In our drone's battery, groups of six 18650 cells are joined in series. This part joins one group's plus ends to the next group's minus ends: twelve cells in two columns 24 mm apart and six rows 22.5 mm apart. The first three rows belong to one group, the last three to the other.

A plus end is a flat steel cap 9 mm across, with a paper ring over the can's rim around it. A minus end is the bare can. Cell heights scatter slightly, and each joint must still lie tight on its cell. Other joining pieces start one pitch further on, so stay within 9 mm of the outermost cell centres.

The pack gives 28 A in hover and 91 A at short peaks. It lives in a closed case, so heat counts. Yearly need: 600.

Heat in a closed case decides the metal. Between the middles of the two groups the current runs 67.5 mm through 38 by 0.3 mm of copper, which is about 0.1 milliohm and 0.1 W in hover. Nickel strip of the same size would give about four times that.

Copper conducts too well for resistance welding, so the joints are laser-welded. That needs the strip tight on every cell. So a U-shaped slit, 1 mm wide, frees a 5 mm tongue over each cell, and the tongue can be pressed flat whatever its neighbours' height.

The slits narrow the path to 24 mm beside a row. At the fourth row all the current crosses there: 3.9 A/mm² in hover and 12.6 at the peak.

The piece is 126.5 by 38 mm, 7 mm past the outer cell centres, with 4 mm corners. It is laser-cut from nickel-plated battery strip.

CAD program (FreeCAD, mm):

```python
"""Series bus."""

import FreeCAD as App
import Part
from FreeCAD import Vector

CELL_PITCH = (24, 22.5)
BUS_T = 0.3
BUS_LAP = 7
BUS_TONGUE = (5, 4)
BUS_SLIT = 1
columns = 2
rows = 6

wide, root = BUS_TONGUE
inner = wide / 2
outer = inner + BUS_SLIT
slit_wire = Part.Wire([
    Part.Arc(Vector(-outer, 0, 0), Vector(0, -outer, 0), Vector(outer, 0, 0)).toShape(),
    Part.makeLine(Vector(outer, 0, 0), Vector(outer, root, 0)),
    Part.makeLine(Vector(outer, root, 0), Vector(inner, root, 0)),
    Part.makeLine(Vector(inner, root, 0), Vector(inner, 0, 0)),
    Part.Arc(Vector(inner, 0, 0), Vector(0, -inner, 0), Vector(-inner, 0, 0)).toShape(),
    Part.makeLine(Vector(-inner, 0, 0), Vector(-inner, root, 0)),
    Part.makeLine(Vector(-inner, root, 0), Vector(-outer, root, 0)),
    Part.makeLine(Vector(-outer, root, 0), Vector(-outer, 0, 0)),
])
slit = Part.Face(slit_wire).extrude(Vector(0, 0, BUS_T))

span_x = (columns - 1) * CELL_PITCH[0]
span_y = (rows - 1) * CELL_PITCH[1]
length = span_x + 2 * BUS_LAP
width = span_y + 2 * BUS_LAP
plate = Part.makeBox(length, width, BUS_T, Vector(-length / 2, -width / 2, 0))
corners = [e for e in plate.Edges if e.BoundBox.ZLength > BUS_T / 2]
plate = plate.makeFillet(4, corners)

slits = [
    slit.translated(Vector(i * CELL_PITCH[0] - span_x / 2, j * CELL_PITCH[1] - span_y / 2, 0))
    for i in range(columns)
    for j in range(rows)
]
plate = plate.cut(slits)

result = plate
Part.show(result)
```
